Inside the robot's base, two upright stacks of cable roll round a gear unit as the arm swings 165 degrees each way. They need a floor to slide on. Use the arm's upright axis and the tops of four M4 posts as datum; angles are from the back.

- Posts: radius 76, at ±76 and ±130 degrees.
- Gear unit: radius 43. Its screw heads end 0.5 mm below the post tops.
- Base wall: radius 90.
- A turning sleeve, radius 44 to 46, runs 4 mm above the post tops.
- Two cable clamps stand on the floor, held by M3 screws from below: radius 78, at 58.3 and 65.7 degrees on both sides.
- Two more clamps turn with the sleeve, just outside it, 3.5 mm above the post tops.
- Cables rise from below at the back, outside radius 59, within 45 degrees either side.
- Six M5 screws with 8.5 mm heads pass upward at radius 64, at 26, 34, 86, 94, 146 and 154 degrees, the first, third and fifth on the right.

300 a year, dry, no lubrication.

Cables rub here at every swing with no grease, so the floor is acetal, which is slippery by itself. It is flat, so it is laser-cut from 3 mm sheet and then countersunk.

The ring runs from radius 44 to 88.5. That clears the gear unit by 1 mm and the wall by 1.5 mm, and it reaches 2 mm under the sleeve. The sleeve turns 1 mm above the floor, too little for a cable to slip under. The turning clamps pass 0.5 mm above it.

At the back the ring is cut away outside radius 58.5 over 48 degrees each side, where the cables come up. Two of the six M5 screws pass through that opening; the other four get 10 mm holes.

The M4 screws are countersunk from above, so nothing stands in the cables' way. The clamps' M3 screws are countersunk from below.

CAD program (CadQuery, mm):

```python
"""Cable tray."""

import math
import cadquery as cq

CLEAR = {3: 3.4, 4: 4.5, 5: 5.5, 6: 6.6, 8: 9, 10: 11}  # ISO 273, medium


def polar(diameter, count, start=0.0):
    turns = [math.radians(start + 360 * k / count) for k in range(count)]
    return [(diameter / 2 * math.cos(t), diameter / 2 * math.sin(t)) for t in turns]


def both(size):
    return -size, size


def countersunk(body, size, face, points):
    """Holes for ISO 10642 screws."""
    return body.faces(face).workplane(origin=(0, 0, 0)).pushPoints(points).cskHole(CLEAR[size], 2.24 * size, 90)


POSE = {1: -4, 2: 2, 3: 27, 4: 0, 5: 61, 6: -10}
SWING_BOLTS = polar(128, 6, 30)
TRAY, TRAY_SHEET, TRAY_GAP = (44, 88.5), 3, (58.5, 48)  # the floor that the harness rolls on; behind, it is open outside that radius over that half angle


def from_back(radius, angle):
    return polar(2 * radius, 1, 180 - angle)[0]


TRAY_POSTS = [from_back(76, angle) for angle in (*both(76), *both(130))]

CLAMP_FEET = [(u, 6.7) for u in both(5)]
FIXED_CLAMP = (84.5, 62)  # the radius at which each clamp's two halves meet, and its angle from the back


def clamp_feet():
    """Symmetric about the x axis."""
    radius, angle = FIXED_CLAMP
    return [
        from_back(math.hypot(radius - v, u), side * (angle + math.degrees(math.atan2(u, radius - v))))
        for side in both(1)
        for u, v in CLAMP_FEET
    ]


gap_radius, gap_angle = TRAY_GAP
floor = (
    cq.Workplane("XY")
    .moveTo(*from_back(TRAY[1], gap_angle))
    .threePointArc((TRAY[1], 0), from_back(TRAY[1], -gap_angle))
    .lineTo(*from_back(gap_radius, -gap_angle))
    .threePointArc((-gap_radius, 0), from_back(gap_radius, gap_angle))
    .close()
    .extrude(TRAY_SHEET)
    .faces(">Z")
    .workplane(origin=(0, 0, 0))
    .hole(2 * TRAY[0])
)

# the way up for four of the M5 screws, with the arm turned to POSE[1]
ways_up = [at for at in polar(2 * math.hypot(*SWING_BOLTS[0]), 6, 30 + POSE[1]) if at[0] > -TRAY[0]]
floor = floor.faces(">Z").workplane(origin=(0, 0, 0)).pushPoints(ways_up).hole(10)

floor = countersunk(floor, 4, ">Z", TRAY_POSTS)
floor = countersunk(floor, 3, "<Z", clamp_feet())

result = floor
```
